A lamp's LED board gives off 50 W, which has to cross into the flat aluminium seat that it is screwed to. This part fills the joint.

- The board is 340 x 74 mm with 2 mm corner radii.
- Twelve M3 screws pass through it. From the board's centre they are at x = ±38, ±95 and ±152 mm, and y = -15 and 25 mm.
- The board's copper on this side is live at up to 36 V, and the seat belongs to a metal body that people touch.
- The joint may cost 1 K at most.
- It is laid by hand on a seat that faces up, and the board goes on top.
- 10,000 a year.

The joint has to conduct heat but not current, which rules out bare metal contact. I use a ceramic-filled silicone sheet of 1.5 W/(m K). It is soft enough to fill the small gaps between board and seat, and cleaner to lay by hand than paste.

At 0.25 mm thick and over the whole 340 x 74 mm it costs 50 x 0.00025 / (1.5 x 0.0252) = 0.3 K. A sheet of 1 mm would cost 1.3 K and miss the limit.

The outline follows the board, corner radii included. The twelve holes are 4 mm: 0.5 mm clear all round an M3 screw, so a pad laid slightly off doesn't get caught in a thread. The pad alone doesn't keep all of the board's underside off the metal: with the pad 0.5 mm off and the board's 3.2 mm holes 0.1 mm off the other way, 0.6 mm is bare along an edge and 1 mm beside a hole. So the copper on this side must stop 1 mm short of the board's edge and 1.5 mm short of its holes. A steel-rule die cuts outline and holes together.

CAD program (FreeCAD, mm):

```python
"""Thermal pad."""

import FreeCAD as App
import Part
from FreeCAD import Vector

FINS, FIN_PITCH = 7, 10
BAY_WALL_Y = 28
FIN_YS = [BAY_WALL_Y - FIN_PITCH * (k + 1) for k in range(FINS)]
RIB_YS = (FIN_YS[5], FIN_YS[1])
BOARD_R = 2
LED_L, LED_W, LED_Y = 340, 74, -17
COLUMN_PITCH = 19
LED_HOLES = [(side * COLUMN_PITCH * k, y - LED_Y) for side in (-1, 1) for k in (2, 5, 8) for y in RIB_YS]
THERMAL_T, THERMAL_HOLE = 0.25, 4
length = LED_L
width = LED_W
thickness = THERMAL_T
radius = BOARD_R
holes = LED_HOLES
hole_d = THERMAL_HOLE

flat = Part.makeBox(length, width, thickness, Vector(-length / 2, -width / 2, 0))
corners = [e for e in flat.Edges if e.BoundBox.XLength < 0.01 and e.BoundBox.YLength < 0.01]
flat = flat.makeFillet(radius, corners)
flat = flat.cut([Part.makeCylinder(hole_d / 2, thickness, Vector(x, y, 0)) for x, y in holes])

result = flat
Part.show(result)
```
